In a flat joint motor, one part must carry the rotor's bearings and divide the motor from the gears in front of it.

- Datum: front face of a rib in the housing, 65 bore; the housing's bore ahead of it is 68.05. Depths run back.
- Ahead: the ring gear ends 1.6 before the datum. Three planets have hubs that reach 1.7 behind it, between 20 and 41 diameter, and run against a 0.2 shim with 0.3 of play. Their teeth reach out to 51.6 diameter and end 1.8 before the datum.
- Behind: windings from 0.5, outside 53.6 diameter; rotor from 4.0, inside 50 diameter, hollow to 39; rotor hub's web from 11.7.
- Shaft: 9 mm, in two ball bearings 9 x 17 x 4.
- Rotor: about 0.1 kg, centred 13 behind the datum, up to 4,500 rpm, shaken at 3 g. The air gap is 0.5.
- Yearly need: 1,500.

Length is what this drive lacks, so the part nests into its neighbours. A flange 1.5 thick lies on the rib. Inside the windings it drops into a dish of 44 bore with its floor 2.2 behind the datum, where the planets' hubs run, and from the dish's floor a boss of 21 diameter reaches back into the hollow rotor.

The planets' teeth end 0.3 ahead of the flange's front, which is no more than their hubs' play, so on a flat flange they could rub as the hubs meet the shim. The front is therefore turned back by 0.2 inside 53 diameter, which leaves the flange 1.3 thick there, and the teeth 0.2 clear of it when the hubs touch.

The boss has a 16.99 seat at each end. Between them stands a rib 1 thick with a 15 bore, which stops both outer rings and leaves the inner ones free. The bearings' centres are only 5 mm apart, and the rotor overhangs them. The load is a few newtons, but bearing play tilts the rotor, so the air gap wants checking on the first drives.

It is turned from 7075-T6. That is hardly stiffer than other aluminium, but it is strong and cuts cleanly, so walls of 1.3 to 2 mm can be bored true with light last cuts. The rim, 68 in 68.05, is bonded in, since there is no room for screws.

The model, in FreeCAD:

```python
"""Small end shield. z = 0 is the flange's front face, 1.5 ahead of the datum on the housing's rib; z runs forward, toward the gears."""

import FreeCAD as App
import Part
from FreeCAD import Vector

LEAD = 0.4  # lead-in chamfer


def chamfered(corners):
    """A lathe outline of (diameter, z) or (diameter, z, chamfer) corners, as points in the XZ plane."""
    points, plain = [], [Vector(c[0] / 2, 0, c[1]) for c in corners]
    for k, corner in enumerate(corners):
        here, ends = plain[k], (plain[k - 1], plain[(k + 1) % len(plain)])
        points += [here + (end - here).normalize() * corner[2] for end in ends] if len(corner) > 2 else [here]
    return points


def turned(corners):
    """Revolves a lathe outline about the z axis."""
    points = chamfered(corners)
    face = Part.Face(Part.makePolygon(points + points[:1]))
    return face.revolve(Vector(0, 0, 0), Vector(0, 0, 1), 360)


COLLAR = 1.5  # of the carrier, behind the output bearing
RUNNING_GAP = 0.5  # between faces that pass each other
END_PLAY, SHIM = 0.3, 0.2  # at each face of a planet, and the hardened shims behind the planets
SHIELD = 1.5  # thickness of the end shield's flange
RELIEF = (53, 0.2)  # turned out of the flange's front, to clear the first planets' teeth: diameter, depth

bearing = (50, 66, 8)  # crossed-roller bearing: bore, outside, width
bearing_front = -1
cage = (8, 11, 8)  # needle cage of an output planet: bore, outside, and its width, which is the teeth's
first_cage = (4, 7, 7)
first = (3.5, 3, 10)  # first stage: width of the teeth, thickness of the carrier, length of the pins
rotor_bearing = (9, 17, 4)  # bore, outside, width
bearing_span = 5  # from the first rotor bearing to the second
motor = (68, 50, 42, 3.5)  # stator outside, air gap diameter, rotor bore, height of the end windings

bearing_back = bearing_front - bearing[2]
carrier_back = bearing_back - COLLAR
planet_front = carrier_back - END_PLAY
first_carrier_front = planet_front - cage[2] - 2 * END_PLAY
first_front = first_carrier_front - first[1] - END_PLAY
shield_front = first_front - first[0] - END_PLAY
shield_floor = first_front - first_cage[2] - END_PLAY - SHIM
boss_back = shield_floor - bearing_span - rotor_bearing[2]
stack_front = shield_front - SHIELD - RUNNING_GAP - motor[3]


def shield_dish():
    """Bore of the dish that the first planets' hubs run in."""
    return motor[1] - 6


def end_shield_outline():
    """From z = 0 down, dished into the end windings; its boss holds both rotor bearings."""
    (_, race, width), (relief, deep) = rotor_bearing, RELIEF
    seat, dish = race - 0.01, shield_dish()  # M7
    floor, under, back = (z - shield_front for z in (shield_floor, stack_front + RUNNING_GAP, boss_back))
    return [(seat, floor, 0.3), (dish, floor), (dish, -deep), (relief, -deep), (relief, 0), (motor[0], 0),
            (motor[0], -SHIELD, 0.3), (dish + 4, -SHIELD), (dish + 4, under), (race + 4, under), (race + 4, back, LEAD), (seat, back, 0.3),
            (seat, back + width), (race - 2, back + width), (race - 2, floor - width), (seat, floor - width)]


outline = end_shield_outline()

result = turned(outline)
Part.show(result)
```
